This part holds a ball screw's thrust bearings on the end of a steel channel rail. Measure x outward from the rail's end, y from its middle, z up from its underside.

- Rail: 58 wide, 23 high, floor 11, walls 6. Threads at z 7: M5 at y ±24, M4 at y ±5.5. Dowels, 3 mm, at y ±11.5, z 8, 4 mm proud.
- Screw axis: z 25. Bearing pair: 26 mm outside, x 6 to 22. Shaft seal: 21 outside, x 1 to 4.
- Bearing cover: 26 mm spigot, 40 mm rim from x 25.1, four M3 screws on 33 mm.
- Motor bracket: at x 27, M6 at y ±24, z 7 and 43.
- Top cover: M4 at x 6.5, y ±9. Side covers: M3 at (x, z) 13, 38; 5, 25; 13, 24.

The table's top is at z 50. The table stops 22 mm short of this part, but what is bolted to it may pass over. Thrust is 2,730 N either way. Indoors, some dust. 3,000 a year.

The thrust acts 18 mm above the rail's threads, so the joint to the rail decides the shape. I use all four threads, with class 12.9 screws: 7 kN in each M5 and 5.5 kN in each M4. About the lower edge they hold 25,000 × 5.5 mm = 138 N m against 2,730 × 23.5 mm = 64 N m. The rail face is hollowed by 0.3 mm, so that the bolts press the heel and the tops of the rail's walls.

The M5 heads sit in side notches behind a 4.5 mm flange, and the key reaches them through the lower bracket threads. The M4 heads are sunk into the web.

A356 cast in a gravity die suits 3,000 a year and gives the notches and barrel without milling them from solid. It needs at least 1 degree of draft, and 1 mm of stock on the end faces. It is hardened to T6, because the 9 mm washers under the M5 heads press it with 7,000 N / 40 mm² = 175 MPa. The 26 mm seat is bored against an 18 mm shoulder that takes thrust towards the rail. The top is at 48 mm, 2 mm under whatever the table carries over it.

The model, in FreeCAD:

```python
"""Drive housing. Carries the bearing pair; the key reaches its bolts through the lower bracket holes.

The M5 bolts are tightened to 7 kN and the M4 to 5.5 kN, which presses both the heel and the wall tops."""

import math
import FreeCAD as App
import Part
from FreeCAD import Vector

PITCH = {2.5: 0.45, 3: 0.5, 4: 0.7, 5: 0.8, 6: 1}
CLEARANCE_D = {2.5: 2.9, 3: 3.4, 4: 4.5, 5: 5.5}
DRILL_POINT = 140
TAP_ROOM = 2  # pitches of drilled hole under a blind thread
EDGE, BORE_EDGE = 0.5, 0.3  # lead-in of bores, spigots and shaft ends
REAM_STOCK = 0.2  # on the diameter
RAIL_W = 58
CHANNEL_W = 46
FLOOR_Z = 11
BOLT_Y = 24
BOLT_Z = 7
BOLT_M = 5
WASHER_D = 9
WEB_BOLT_Y = 5.5
WEB_BOLT_M = 4
WEB_SEAT_X, WEB_CBORE_D = 18, 8.5
DOWEL_Y, DOWEL_Z, DOWEL_D, DOWEL_L = 11.5, 8, 3, 10  # two ISO 2338 pins put each housing on the screw's axis
DOWEL_IN, DOWEL_PLAY = 6, 0.01  # pressed so far into the rail; a close slip fit in the housing
AXIS_Z = 25
HOUSING_Z0, HOUSING_Z1, HOUSING_R, HOUSING_EDGE_R = 1.5, 48, 1.5, 1
DRIVE_T = 27
FLANGE_T = 4.5
CAST_DRAFT, CAST_STOCK = 1, 1
NOTCH_Y, NOTCH_Z, LEG_T = 10, 19.5, 5
BARREL_R = 23
HEEL_W, HEEL_Z, WALL_PAD_Z = 40, 4.5, 17  # the drive housing bears on a square heel and on the tops of the rail's walls
HOLLOW_H, HOLLOW_R = 0.3, 2  # its face is hollowed between them, so that the bolts press both
SEAT_R, SEAT_Z, SEAT_STOCK = 2, 12, 0.1  # milled seats for the washers
PANEL_X, PANEL_L, PANEL_W, PANEL_H, PANEL_R = 22, 6.5, 29, 0.5, 0.5  # sunk name panel
TOP_HOLE_X, TOP_HOLE_Y, TOP_HOLE_M, TOP_HOLE_THREAD = 6.5, 9, 4, 6  # for a top cover, their depth
SIDE_HOLE_M, SIDE_HOLE_THREAD = 3, 6  # for a sensor rail and side covers, their depth and the far side's
DRIVE_SIDE_HOLES = [(13, 38), (5, 25), (13, 24)]
BRACKET_M, BRACKET_THREAD, BRACKET_TOP_Z = 6, 10, 2 * AXIS_Z - BOLT_Z  # motor bracket holes: two through the legs, and two blind ones
BEARING_D = 26
SHOULDER_X, SHOULDER_D = 6, 18
LIP_SEAL_D = 21
LIP_SEAT_H = 4
COVER_PCD = 33
COVER_SCREW_M = 3
COVER_THREAD = 8
COVER_RECESS_D, COVER_RECESS_H = 40.5, 2.5
DOWEL_ROOM = DOWEL_L - DOWEL_IN + 1
SIDES = (1, -1)
BOLTS = [(s * BOLT_Y, BOLT_Z) for s in SIDES]
WEB_BOLTS = [(s * WEB_BOLT_Y, BOLT_Z) for s in SIDES]
DOWELS = [(s * DOWEL_Y, DOWEL_Z) for s in SIDES]
BRACKET_TOP_HOLES = [(s * BOLT_Y, BRACKET_TOP_Z) for s in SIDES]
COVER_SCREWS = [(s * COVER_PCD / math.sqrt(8), e * COVER_PCD / math.sqrt(8)) for s in SIDES for e in SIDES]
X_DIR = Vector(1, 0, 0)


def symmetric(half):
    """A whole outline from its right half, listed from the bottom up."""
    return [*half, *((-y, z) for y, z in reversed(half))]


def polygon(points):
    """A flat face with the given corners."""
    return Part.Face(Part.makePolygon([*points, points[0]]))


def rounded_rectangle(length, width, r):
    """A wire in the XY plane, centred on the origin."""
    x, y, k = length / 2 - r, width / 2 - r, r * math.sqrt(0.5)
    return Part.Wire([
        Part.LineSegment(Vector(-x, -y - r, 0), Vector(x, -y - r, 0)).toShape(),
        Part.Arc(Vector(x, -y - r, 0), Vector(x + k, -y - k, 0), Vector(x + r, -y, 0)).toShape(),
        Part.LineSegment(Vector(x + r, -y, 0), Vector(x + r, y, 0)).toShape(),
        Part.Arc(Vector(x + r, y, 0), Vector(x + k, y + k, 0), Vector(x, y + r, 0)).toShape(),
        Part.LineSegment(Vector(x, y + r, 0), Vector(-x, y + r, 0)).toShape(),
        Part.Arc(Vector(-x, y + r, 0), Vector(-x - k, y + k, 0), Vector(-x - r, y, 0)).toShape(),
        Part.LineSegment(Vector(-x - r, y, 0), Vector(-x - r, -y, 0)).toShape(),
        Part.Arc(Vector(-x - r, -y, 0), Vector(-x - k, -y - k, 0), Vector(-x, -y - r, 0)).toShape(),
    ])


def facing(hole, point, normal):
    """A hole placed on a face, with z pointing out of the piece."""
    place = App.Placement(Vector(*point), App.Rotation(Vector(0, 0, 1), Vector(*normal)))
    return hole.transformed(place.toMatrix())


def drilled_hole(d, depth):
    """A blind hole under z = 0 that ends in the drill's point."""
    point = d / 2 / math.tan(math.radians(DRILL_POINT / 2))
    profile = polygon([Vector(0, 0, 0), Vector(0, 0, -depth - point), Vector(d / 2, 0, -depth), Vector(d / 2, 0, 0)])
    return profile.revolve(Vector(0, 0, 0), Vector(0, 0, 1), 360)


def mouth(d, edge):
    """A 90 degree countersink under z = 0, for a hole of diameter d."""
    r = d / 2 + edge
    return Part.makeCone(0, r, r, Vector(0, 0, -r))


def tapped_hole(m, depth, edge=0):
    """A blind coarse thread under z = 0, with its tap drill and any countersink."""
    hole = drilled_hole(m - PITCH[m], depth + TAP_ROOM * PITCH[m])
    hole = hole.fuse(Part.makeCylinder(m / 2, depth, Vector(0, 0, -depth)))
    if edge:
        hole = hole.fuse(mouth(m, edge))
    return hole.removeSplitter()


def dowel_hole(d, depth):
    """A blind reamed hole under z = 0, with its lead-in."""
    hole = drilled_hole(DOWEL_D - REAM_STOCK, depth + EDGE)
    hole = hole.fuse(Part.makeCylinder(d / 2, depth, Vector(0, 0, -depth)))
    return hole.fuse(mouth(d, BORE_EDGE)).removeSplitter()


def housing_block(length):
    """Drafted block with round corners, and machining stock on its rail face."""
    inset = (length + CAST_STOCK) * math.tan(math.radians(CAST_DRAFT))
    # The wedge narrows along its y, which is then turned to x
    block = Part.makeWedge(HOUSING_Z0, -CAST_STOCK, -RAIL_W / 2, -RAIL_W / 2 + inset, HOUSING_Z0 + inset,
                           HOUSING_Z1, length, RAIL_W / 2, RAIL_W / 2 - inset, HOUSING_Z1 - inset)
    block = block.rotated(Vector(0, 0, 0), Vector(1, 1, 1), 240)
    return block.makeFillet(HOUSING_R, [e for e in block.Edges if 0 < e.CenterOfMass.x < length - 1])


def housing_holes(side_holes):
    """Holes for bolts, dowels, top cover and sensor rail."""
    holes = [Part.makeCylinder(CLEARANCE_D[BOLT_M] / 2, FLANGE_T + CAST_STOCK, Vector(0, y, z), X_DIR) for y, z in BOLTS]
    dowel = dowel_hole(DOWEL_D + DOWEL_PLAY, DOWEL_ROOM)
    holes += [facing(dowel, (0, y, z), (-1, 0, 0)) for y, z in DOWELS]
    top_hole = tapped_hole(TOP_HOLE_M, TOP_HOLE_THREAD, EDGE)
    holes += [top_hole.translated(Vector(TOP_HOLE_X, s * TOP_HOLE_Y, HOUSING_Z1)) for s in SIDES]
    side_hole = tapped_hole(SIDE_HOLE_M, SIDE_HOLE_THREAD, EDGE)
    holes += [facing(side_hole, (x, s * RAIL_W / 2, z), (0, s, 0)) for x, z in side_holes for s in SIDES]
    return holes


def bolt_notches():
    """The rooms for the bolt heads, between the drive housing's flange and legs."""
    lean = NOTCH_Z * math.tan(math.radians(CAST_DRAFT))
    x0, x1, flare = FLANGE_T + SEAT_STOCK, DRIVE_T - LEG_T, HOUSING_R + EDGE
    reach = RAIL_W / 2 + LEG_T
    side = [(x0 - flare, 0), (x1 + flare, 0), (x1 + flare, HOUSING_Z0), (x1, HOUSING_Z0), (x1 - lean, NOTCH_Z),
            (x0 + lean, NOTCH_Z), (x0, HOUSING_Z0), (x0 - flare, HOUSING_Z0)]
    notches = polygon([Vector(x, -reach, z) for x, z in side]).extrude(Vector(0, 2 * reach, 0))
    notches = notches.makeFillet(HOUSING_R, [e for e in notches.Edges if abs(e.CenterOfMass.y) < 1
                                             and x0 - 0.01 < e.CenterOfMass.x < x1 + 0.01])
    web = polygon([Vector(0, y, z) for y, z in symmetric([(NOTCH_Y, 0), (NOTCH_Y + lean, NOTCH_Z)])])
    barrel = Part.makeCylinder(BARREL_R, DRIVE_T, Vector(0, 0, AXIS_Z), X_DIR)
    return notches.cut(barrel).cut(web.extrude(Vector(DRIVE_T, 0, 0)))


def name_panel(height):
    """The room over the sunk panel in the drive housing's top."""
    slope = math.tan(math.radians(CAST_DRAFT))
    top = HOUSING_Z1 - PANEL_X * slope
    grow = height * slope
    low = rounded_rectangle(PANEL_L, PANEL_W, PANEL_R)
    high = rounded_rectangle(PANEL_L + 2 * grow, PANEL_W + 2 * grow, PANEL_R + grow).translated(Vector(0, 0, height))
    return Part.makeLoft([low, high], True, True).translated(Vector(PANEL_X, 0, top - PANEL_H))


def drive_casting():
    """The drive housing as it leaves the die."""
    casting = housing_block(DRIVE_T + CAST_STOCK)
    casting = casting.cut(bolt_notches())
    casting = casting.cut(name_panel(2 * PANEL_H))
    for x, d in ((SHOULDER_X + CAST_STOCK, BEARING_D), (-CAST_STOCK, SHOULDER_D)):
        r = d / 2 - 2 * CAST_STOCK
        flare = DRIVE_T * math.tan(math.radians(2 * CAST_DRAFT))
        casting = casting.cut(Part.makeCone(r, r + flare, DRIVE_T, Vector(x, 0, AXIS_Z), X_DIR))
    return casting


def face_hollows():
    """The hollows in the drive housing's rail face, as y, z, width and height: one at the floor and one at each wall."""
    top, low, width = FLOOR_Z + BORE_EDGE, FLOOR_Z - 1, RAIL_W - CHANNEL_W
    return [(0, (HEEL_Z + top) / 2, HEEL_W, top - HEEL_Z),
            *[(s * (RAIL_W / 2 - 1), (low + WALL_PAD_Z) / 2, width, WALL_PAD_Z - low) for s in SIDES]]


def washer_seat(x, y):
    """A slot along y, from z = 0 up."""
    half = (WASHER_D + 1) / 2
    a, b = Vector(x + SEAT_R, y - half, 0), Vector(x + SEAT_R, y + half, 0)
    c, d = Vector(x - SEAT_R, y + half, 0), Vector(x - SEAT_R, y - half, 0)
    outline = Part.Wire([
        Part.LineSegment(a, b).toShape(),
        Part.Arc(b, Vector(x, y + half + SEAT_R, 0), c).toShape(),
        Part.LineSegment(c, d).toShape(),
        Part.Arc(d, Vector(x, y - half - SEAT_R, 0), a).toShape(),
    ])
    return Part.Face(outline).extrude(Vector(0, 0, SEAT_Z))


seat, lip, shoulder = BEARING_D / 2, LIP_SEAL_D / 2, SHOULDER_D / 2
recess, floor = COVER_RECESS_D / 2, DRIVE_T - COVER_RECESS_H

housing = drive_casting().common(Part.makeBox(DRIVE_T, 2 * RAIL_W, 2 * HOUSING_Z1, Vector(0, -RAIL_W, -HOUSING_Z1 / 2)))
for end in (0, -1):
    face = sorted(housing.Faces, key=lambda f: f.CenterOfMass.x)[end]
    housing = housing.makeFillet(HOUSING_EDGE_R, face.OuterWire.Edges)

# Square heel, and the hollows above it
slope = math.tan(math.radians(CAST_DRAFT))
heel = [(x, HOUSING_Z0 + (x + CAST_STOCK) * slope) for x in (0, 2 * HOUSING_EDGE_R)] + [(0, HEEL_Z)]
heel = polygon([Vector(x, -HEEL_W / 2, z) for x, z in heel]).extrude(Vector(0, HEEL_W, 0))
housing = housing.fuse(heel).removeSplitter()
for y, z, width, height in face_hollows():
    hollow = Part.Face(rounded_rectangle(width, height, HOLLOW_R)).extrude(Vector(0, 0, HOLLOW_H))
    hollow = hollow.rotated(Vector(0, 0, 0), Vector(1, 1, 1), 120)  # from XY to YZ
    housing = housing.cut(hollow.translated(Vector(0, y, z)))

bore = [(0, 0), (DRIVE_T, 0), (DRIVE_T, recess), (floor, recess), (floor, seat + EDGE), (floor - EDGE, seat), (SHOULDER_X, seat),
        (SHOULDER_X, shoulder), (LIP_SEAT_H, shoulder), (LIP_SEAT_H, lip), (EDGE, lip), (0, lip + EDGE)]
bore = polygon([Vector(x, r, AXIS_Z) for x, r in bore])
housing = housing.cut(bore.revolve(Vector(0, 0, AXIS_Z), X_DIR, 360))

# Square seats for the washers on the drafted flange
for y, _ in BOLTS:
    housing = housing.cut(washer_seat(FLANGE_T + SEAT_R, y))

holes = housing_holes(DRIVE_SIDE_HOLES)
cover_hole = tapped_hole(COVER_SCREW_M, COVER_THREAD)
holes += [facing(cover_hole, (floor, y, AXIS_Z + z), (1, 0, 0)) for y, z in COVER_SCREWS]
bracket_hole = tapped_hole(BRACKET_M, BRACKET_THREAD)
holes += [facing(bracket_hole, (DRIVE_T, y, z), (1, 0, 0)) for y, z in BRACKET_TOP_HOLES]
leg_depth = LEG_T + CAST_STOCK
holes += [Part.makeCylinder(BRACKET_M / 2, leg_depth, Vector(DRIVE_T - leg_depth, y, z), X_DIR) for y, z in BOLTS]
for y, z in WEB_BOLTS:
    holes.append(Part.makeCylinder(CLEARANCE_D[WEB_BOLT_M] / 2, DRIVE_T, Vector(0, y, z), X_DIR))
    holes.append(Part.makeCylinder(WEB_CBORE_D / 2, DRIVE_T - WEB_SEAT_X, Vector(WEB_SEAT_X, y, z), X_DIR))
for hole in holes:
    housing = housing.cut(hole)

result = housing
Part.show(result)
```
